A vacuum gate valve has one of these on each side. It joins the valve to the pipe, and its inner end is the surface that the gate presses on. Distances run inward from the pipe-side face.

- Pipe side: CF250 to ISO 3669 for a 2 mm copper gasket. Knife edge on 267.5 mm, gasket recess 273.1 mm, 32 M8 threads 15 mm deep on a 284 mm circle, outside 305 mm.
- Clear passage: 250 mm.
- Valve body: a 4 mm stainless wall with a 270.2 mm hole. Its outer face lies at 21.5 mm. The joint must be vacuum tight, without crevices on the vacuum side.
- Gate: at 27.2 mm, a 5 mm rubber ring of 257 mm mean diameter presses on one flange with up to 5.2 kN, and a flat 270 mm steel disc on the other with up to 9.5 kN. The two contact faces of a valve must be 36.6 mm apart within 0.05 mm.
- Ultra-high vacuum inside, baked at up to 150 °C.
- 600 a year.

Three diameters do three jobs. The 305 mm disc is 21.5 mm thick and lies against the wall. A 270 mm spigot fills the wall's hole and ends flush inside, where it is welded from the vacuum side. A 265 mm seat then stands 1.7 mm proud, so the weld round the spigot stays below the gate's contact face. The seat runs from 250 to 265 mm, wider than the 5 mm ring.

The M8 core holes go 16.9 mm deep. That leaves 4.6 mm of metal behind them, so they stay blind.

304 welds to the stainless body and stands the bake. The ring is turned from both sides, with stock left on the seat and the pipe face. Welding would pull finished faces out of true, so both seats are faced in one set-up on the welded body, which holds the 0.05 mm. Knife edge and threads follow.

CAD program (CadQuery, mm):

```python
"""Port flange. CF250 face at z = 0, inward is -z; the step beyond the spigot is the gate's seat."""

from math import cos, radians, sin, tan
import cadquery as cq

PITCH = {2: 0.4, 3: 0.5, 4: 0.7, 5: 0.8, 6: 1, 8: 1.25, 10: 1.5, 12: 1.5}
CORE = {2: 1.6, 3: 2.5, 4: 3.3, 5: 4.2, 6: 5, 8: 6.8, 10: 8.5, 12: 10.5}
GAP = 0.2
FLANGE_D, BORE, FACE_TO_FACE = 305, 250, 91
RECESS_D, KNIFE_D, KNIFE_SINK, KNIFE_ANGLE, RECESS_SINK = 273.1, 267.5, 0.65, 20, 1.2
BOLT_CIRCLE, BOLTS, BOLT_DEPTH = 284, 32, 15
SPIGOT_D, SEAT_D = 270, 265  # the seat stands proud of the weld round the spigot
SEAT_PLAY = 0.2  # left between the spread gate and the seats: the O-ring is squeezed 22%, and 26% at the metal stop
BODY_T = 48
WALL = 4
ROOM_T = BODY_T - 2 * WALL
GATE_T, DRIVER_T, SPREAD = 11, 10, 2
PLATE_Y = DRIVER_T / 2 + GAP
SEAT_Y = PLATE_Y + SPREAD + GATE_T + SEAT_PLAY / 2


def circle_of(d, n, start=0, at=(0, 0)):
    """n places on a circle of diameter d."""
    angles = [radians(start + 360 * i / n) for i in range(n)]
    return [(at[0] + d / 2 * cos(a), at[1] + d / 2 * sin(a)) for a in angles]


PORT_BOLTS = circle_of(BOLT_CIRCLE, BOLTS, 180 / BOLTS)


def tapped(body, places, d, depth):
    """Blind threads, with their core holes, down from the top face at the given places."""
    top = body.faces(">Z").workplane(origin=(0, 0, 0))
    return (
        top.pushPoints(places).hole(d, depth)
        .faces(">Z").workplane(origin=(0, 0, 0))
        .pushPoints(places).hole(CORE[d], depth + 1.5 * PITCH[d])
    )


def steps(start, *lengths):
    """A stepped round along z, from start through each (diameter, end)."""
    body = cq.Workplane("XY")
    for d, end in lengths:
        body = body.union(cq.Workplane("XY", origin=(0, 0, start)).circle(d / 2).extrude(end - start))
        start = end
    return body


def knife_recess():
    root = KNIFE_SINK + (RECESS_D - KNIFE_D) / 2 * tan(radians(KNIFE_ANGLE))
    return [(BORE / 2, 0), (BORE / 2, -RECESS_SINK), (KNIFE_D / 2 - 0.1, -RECESS_SINK),
            (KNIFE_D / 2, -KNIFE_SINK), (RECESS_D / 2, -root), (RECESS_D / 2, 0)]


back, weld, seat = (y - FACE_TO_FACE / 2 for y in (BODY_T / 2, ROOM_T / 2, SEAT_Y))
flange = (
    steps(0, (FLANGE_D, back), (SPIGOT_D, weld), (SEAT_D, seat))
    .faces(">Z").edges().chamfer(1)
    .faces(">Z").workplane(origin=(0, 0, 0)).hole(BORE)
)
recess = cq.Workplane("XZ").polyline(knife_recess()).close().revolve(360, (0, 0, 0), (0, 1, 0))
flange = flange.cut(recess)

result = tapped(flange, PORT_BOLTS, 8, BOLT_DEPTH)
```
